- Gives the click and stops rattle when a microphone's button slides down behind a slotted steel face.
- Datum: eyelet axis, on the back of the tab that clamps this part against a plate. Eyelet barrel 4.5 mm; a 3.2 mm peg on the tab, 7.5 mm left. The tab's flat runs from 4.8 mm above to about 4 mm below.
- The face's back lies 9.15 mm forward; its slot is 10 mm wide. A sloping step joins tab and face, rising at 64° from 5.2 mm down.
- Button head: 19 × 2.3 mm, sliding against the face's back. Seated, its axis is 20.9 mm down. A hollow in its back is 6 mm across, 1 mm deep.
- The head may be pushed 1 mm further inward as it passes.
- Light pressure on the face when empty; about 10 N as the head passes.
- 10,000 cycles in a damp cab; 5,000 parts a year.

Travel decides this part: the head is 2.3 mm thick and may go 1 mm deeper. Full-hard 301 stainless, 0.25 mm thick and 23 mm wide, bends that far without a set and resists damp.

The root lies flat under the tab. A 55° ramp runs behind the step, then a tongue leans at 24° to the face, bearing on both sides of the slot. Drawn free, its tip stands 0.5 mm into the face, for about 1.3 N when empty.

A dome 1.3 mm high drops into the button's hollow; its highest point comes within 0.5 mm of the seated axis. The passing head moves it 2.75 mm from free: about 10 N, and 10 × 15.4 / 0.24 = 640 MPa at the root. Pushed 1 mm further, it sees 870 MPa, below the 965 MPa yield.

It is blanked, pressed, trimmed and pierced, then stress relieved. Bends are 2 mm or more inside, since hard strip cracks in sharp ones. A 3.4 mm hole fits the peg.

CAD program (CadQuery, mm):

```python
"""Leaf spring."""

from math import cos, radians, sin, tan
import cadquery as cq

EYELET_D = 4.5
EYELET_HOLE_D = EYELET_D + 0.2
BRIDGE_H = 9.4
PEG_X = -7.5
PEG_D = 3.2
SPRING_W, SPRING_T, SPRING_TOP_Y, SPRING_CORNER_R = 23, 0.25, 4.2, 1
RISE = BRIDGE_H - SPRING_T  # from the top tab to the raised face
ROOT_Y, ROOT_R, RAMP_ANGLE, RAMP_L = -5.3, 2, 55, 3.3  # the ramp runs behind the upper step
CREST_R, TONGUE_ANGLE, PRELOAD = 4, 24, 0.5  # drawn free: the tip presses so far into the raised face
DOME_D, DOME_H, DOME_FOOT_R, DOME_FROM_TIP = 7.4, 1.3, 1, 4.3
DOME_R = (DOME_D**2 / 4 + DOME_H**2) / (2 * DOME_H)
PEG_HOLE_D = PEG_D + 0.2


def down(start, length, angle):
    """The point (y, z) so far down the strip, leaning forward by the angle."""
    return start[0] - length * cos(radians(angle)), start[1] + length * sin(radians(angle))


ROOT = (ROOT_Y, 0)
CREST = down(ROOT, RAMP_L, RAMP_ANGLE)
TIP = down(CREST, (RISE + PRELOAD - CREST[1]) / sin(radians(TONGUE_ANGLE)), TONGUE_ANGLE)
ROOT_TANGENT = ROOT_R * tan(radians(RAMP_ANGLE / 2))  # from the corner to the ends of its arc
CREST_TANGENT = CREST_R * tan(radians((RAMP_ANGLE - TONGUE_ANGLE) / 2))
SPRING_PATH = [  # points on the front, each with the lean of the strip there
    ((SPRING_TOP_Y, 0), 0),
    (down(ROOT, -ROOT_TANGENT, 0), 0),
    (down(ROOT, ROOT_TANGENT, RAMP_ANGLE), RAMP_ANGLE),
    (down(CREST, -CREST_TANGENT, RAMP_ANGLE), RAMP_ANGLE),
    (down(CREST, CREST_TANGENT, TONGUE_ANGLE), TONGUE_ANGLE),
    (TIP, TONGUE_ANGLE),
]
FRONT = [point for point, angle in SPRING_PATH]
BACK = [(y - SPRING_T * sin(radians(a)), z - SPRING_T * cos(radians(a))) for (y, z), a in SPRING_PATH]
DOME_PLANE = cq.Plane(
    origin=(0, *down(TIP, -DOME_FROM_TIP, TONGUE_ANGLE)),
    xDir=(1, 0, 0),
    normal=(0, sin(radians(TONGUE_ANGLE)), cos(radians(TONGUE_ANGLE))),
)


def dome_foot(part, behind):
    """The edge round the dome, on the face that lies so far behind the tongue's front."""
    centre = DOME_PLANE.toWorldCoords((0, 0, -behind))
    return part.edges("%CIRCLE").filter(lambda edge: (edge.arcCenter() - centre).Length < 0.01)


def dome_sphere(radius):
    """A ball about the dome's centre."""
    return cq.Workplane(DOME_PLANE).workplane(offset=DOME_H - DOME_R).sphere(radius)


# root, ramp and tongue
spring = (
    cq.Workplane("YZ")
    .moveTo(*FRONT[0])
    .lineTo(*FRONT[1])
    .tangentArcPoint(FRONT[2], relative=False)
    .lineTo(*FRONT[3])
    .tangentArcPoint(FRONT[4], relative=False)
    .lineTo(*FRONT[5])
    .lineTo(*BACK[5])
    .lineTo(*BACK[4])
    .tangentArcPoint(BACK[3], relative=False)
    .lineTo(*BACK[2])
    .tangentArcPoint(BACK[1], relative=False)
    .lineTo(*BACK[0])
    .close()
    .extrude(SPRING_W / 2, both=True)
)

# trimmed from the front
outline = (
    cq.Workplane("XY", origin=(0, (SPRING_TOP_Y + TIP[0]) / 2, 0))
    .rect(SPRING_W, SPRING_TOP_Y - TIP[0])
    .extrude(2 * RISE, both=True)
    .edges("|Z")
    .fillet(SPRING_CORNER_R)
)
spring = spring.intersect(outline)

# the dome that clicks into the button
dome = (
    cq.Workplane(DOME_PLANE)
    .workplane(offset=-SPRING_T)
    .circle(DOME_R)
    .extrude(DOME_R)
    .intersect(dome_sphere(DOME_R))
)
spring = spring.union(dome).cut(dome_sphere(DOME_R - SPRING_T))
for behind in (0, SPRING_T):
    spring = dome_foot(spring, behind).fillet(DOME_FOOT_R + behind)

holes = (
    cq.Workplane("XY")
    .circle(EYELET_HOLE_D / 2)
    .moveTo(PEG_X, 0)
    .circle(PEG_HOLE_D / 2)
    .extrude(2 * SPRING_T, both=True)
)
result = spring.cut(holes)
```
